A robot mouse's tail is a thin coil spring that works as a touch contact. The pin anchors it to the circuit board and feeds it with 9 V.

- Board: 1.6 mm thick, with a plated 2.0 mm hole. The board's edge lies 3.6 mm behind the hole's centre.
- Tail: close-wound from 0.3 mm wire, 1.6 mm outside and 1.0 mm inside, about 95 mm long, standing upright from the pin.
- A contact ring surrounds the tail 6.3 mm above the board. The tail must be free to bend over at least the upper 4 mm below that ring.
- The ring's leg, 0.7 mm thick and on another net, stands 4.8 mm from the hole's centre. No contact.
- Both joints are soldered by a beginner, who needs the pin to stand square by itself.
- Sideways pulls on the tail must not tear the copper off the board.
- Yearly need: 4,000.

All its surfaces are round about one axis, so at 4,000 a year it is turned from bar. Brass C360 cuts cleanly and takes solder.

The flange does most of the work. At 7 mm across and 0.6 mm thick it stands the pin square and spreads a pull on the tail over the board. It can't be much larger: it ends 0.1 mm inside the board's edge and about 1 mm from the ring's leg.

The post is 0.96 mm across, for the coil's 1.0 mm bore. It is only 1.2 mm high, which is four turns of 0.3 mm wire for the solder. Its top lies 1.8 mm above the board, so 4.5 mm of tail stays free to bend below the ring.

The shank is 1.9 mm across and 2.6 mm long, so 1 mm stands out on the far side for a solder fillet. Chamfers of 0.2 mm ease both ends and the flange's upper rim.

CAD program (build123d, mm):

```python
"""Tail pin."""

from build123d import *

PIN_FLANGE = (7, 0.6)
PIN_POST = (0.96, 1.2)  # four turns are soldered on it, those above bend
PIN_SHANK = (1.9, 2.6)
PIN_CHAMFER = 0.2
BASE = (Align.CENTER, Align.CENTER, Align.MIN)
HANG = (Align.CENTER, Align.CENTER, Align.MAX)

with BuildPart() as pin:
    Cylinder(PIN_FLANGE[0] / 2, PIN_FLANGE[1], align=BASE)
    Cylinder(PIN_POST[0] / 2, PIN_FLANGE[1] + PIN_POST[1], align=BASE)
    Cylinder(PIN_SHANK[0] / 2, PIN_SHANK[1], align=HANG)
    rims = pin.edges().filter_by(GeomType.CIRCLE).group_by(Axis.Z)
    chamfer([*rims[0], *rims[-1], rims[-2].sort_by(SortBy.RADIUS)[-1]], PIN_CHAMFER)

result = pin.part
```
